- Takes water from a tube, feeds four rearward thrust jets, and carries a motor in front.
- Datum: rear end z = 0, on the axis; angles from the motor's dowel.
- Tube: 30 mm outside, 16 mm bore, welded in, its end at z = 16.
- Motor: 68 mm across, face at z = 54. Its 19.97 mm spigot enters 7 mm and seals on a 19.5 × 1.5 O-ring. Eight M5 cap screws (heads 8.5 mm) at radius 29.5 mm, from 22.5° in 45° steps; a 4 mm dowel at radius 29.5 mm, 6 mm proud.
- Jets: M6 inserts, 6 mm long, at −16° and every 90°. A 12 mm pin crosses each of two opposite streams at z = −100, 60 mm off the axis. The clamp that carries the pins reaches 44 mm off the axis toward them, from z = −68 to −132.
- 138 bar, 265 L/min of gritty water; 40 a year.

Pressure, sewage and a weld point to 316 stainless, turned from bar and then drilled. The tube stands 16 mm deep in a 30.2 mm socket. Water pushes it out with 716 mm² × 13.8 MPa = 9.9 kN, and a bevel of 3 mm at the mouth gives the weld depth.

A 20 mm bore runs on from the socket and takes the motor's spigot, with the O-ring groove at z = 50.5. The neck round it is 50 mm, because the screw heads reach in to a radius of 25.25 mm. The flange is 12 mm thick.

Straight rearward jets would push best, but the clamp blocks any angle up to about 16°, and the crossing pin blocks those from there to about 22°. At 25° the stream's centre passes about 6.6 mm clear, for 9% less thrust. The rear is turned to a cone square to that angle, so each M6 seat starts on a face that suits its drill. The 5 mm drillings run 32 mm deep and break into the bore.

CAD program (CadQuery, mm):

```python
"""Manifold."""

import math
import cadquery as cq

LEAD = 0.5
TAP_DRILL = {5: 4.2, 6: 5.0, 8: 6.8}
CLEAR = {5: 5.5, 6: 6.6, 8: 8.5}
TUBE_D = 30
NECK_X = 299  # rear end of the manifold
SOCKET_D, SOCKET_L, WELD_BEVEL = 30.2, 16, 3  # the tube's whole section stands in the manifold; a fillet of 4 over the filled bevel holds it
MOTOR_TURN, MOTOR_D = 16, 68
NOSE_D, NECK_D = 38, 50
CONE_X = 309
FLANGE_X = 341
SEAL_HOUSING_X = 353
TIE_R = 29.5
TIE_ANGLES = [45 * (k + 0.5) for k in range(8)]
DOWEL_SLIP = 4.2
DOWEL_HOLE = 7.5
GLAND_BORE = 20
O_GROOVE_W = 2
O_GROOVE_DEPTH = 1.15
GLAND_GROOVE_D = GLAND_BORE + 2 * O_GROOVE_DEPTH
SPIGOT_O_RING_X = 349.5
JET_D = 6
JET_THREAD = 7
JET_ANGLE = 25
JET_R = 22
JET_DEPTH = 32
JET_X = CONE_X + (JET_R - NOSE_D / 2) * math.tan(math.radians(JET_ANGLE))
JET_ANGLES = [a - MOTOR_TURN for a in range(0, 360, 90)]  # from the motor's dowel


def polar(r, angle):
    return r * math.cos(math.radians(angle)), r * math.sin(math.radians(angle))


def half_section(points):
    """The outline of (radius, z) points that a turned piece is revolved from."""
    return cq.Workplane("XZ").polyline(points).close()


def drilled(d, depth, thread=None, tip=140):
    """A blind hole down from z = 0; thread: its major diameter and length; tip: the angle of the drill's point."""
    mouth = [(thread[0] / 2, 0), (thread[0] / 2, -thread[1]), (d / 2, -thread[1])] if thread else [(d / 2, 0)]
    points = [(0, 0), *mouth, (d / 2, -depth), (0, -depth - d / 2 * math.tan(math.radians(90 - tip / 2)))]
    return half_section(points).revolve(360, (0, 0), (0, 1))


def ring_groove(land_d, floor_d, z, width=O_GROOVE_W):
    """The section of a groove at z, in a bore or on a stem."""
    return half_section([(d / 2, z + side * width / 2) for d, side in ((land_d, -1), (floor_d, -1), (floor_d, 1), (land_d, 1))])


TIE_HOLES = [polar(TIE_R, a) for a in TIE_ANGLES]
REAR_DOWEL = (TIE_R, 0)
MANIFOLD_L = SEAL_HOUSING_X - NECK_X
MANIFOLD_OUTSIDE = [(NOSE_D / 2, 0), (NOSE_D / 2, CONE_X - NECK_X), (NECK_D / 2, CONE_X - NECK_X + (NECK_D - NOSE_D) / 2 * math.tan(math.radians(JET_ANGLE))),
                    (NECK_D / 2, FLANGE_X - NECK_X), (MOTOR_D / 2 - LEAD, FLANGE_X - NECK_X), (MOTOR_D / 2, FLANGE_X - NECK_X + LEAD),
                    (MOTOR_D / 2, MANIFOLD_L - LEAD), (MOTOR_D / 2 - LEAD, MANIFOLD_L)]
TUBE_SOCKET = [(TUBE_D / 2 + WELD_BEVEL, 0), (SOCKET_D / 2, WELD_BEVEL), (SOCKET_D / 2, SOCKET_L), (GLAND_BORE / 2, SOCKET_L)]


def jet_seat(angle):
    """The plane of a thrust jet's seat on the manifold's cone; its z is the way the water leaves."""
    return cq.Plane(
        origin=(*polar(JET_R, angle), JET_X - NECK_X),
        normal=(*polar(math.sin(math.radians(JET_ANGLE)), angle), -math.cos(math.radians(JET_ANGLE))),
    )


bore = GLAND_BORE / 2
manifold = (
    half_section([*TUBE_SOCKET[::-1], *MANIFOLD_OUTSIDE, (bore + LEAD, MANIFOLD_L), (bore, MANIFOLD_L - LEAD)])
    .revolve(360, (0, 0), (0, 1))
    .cut(ring_groove(GLAND_BORE, GLAND_GROOVE_D, SPIGOT_O_RING_X - NECK_X).revolve(360, (0, 0), (0, 1)))
    .copyWorkplane(cq.Workplane("XY", origin=(0, 0, MANIFOLD_L)))
    .pushPoints(TIE_HOLES)
    .hole(CLEAR[5])
    .cut(drilled(DOWEL_SLIP, DOWEL_HOLE).translate((*REAR_DOWEL, MANIFOLD_L)))
)
jet_hole = drilled(TAP_DRILL[JET_D], JET_DEPTH, (JET_D, JET_THREAD), tip=118).val()
for a in JET_ANGLES:
    manifold = manifold.cut(cq.Workplane(obj=jet_hole.moved(cq.Location(jet_seat(a)))))

result = manifold
```
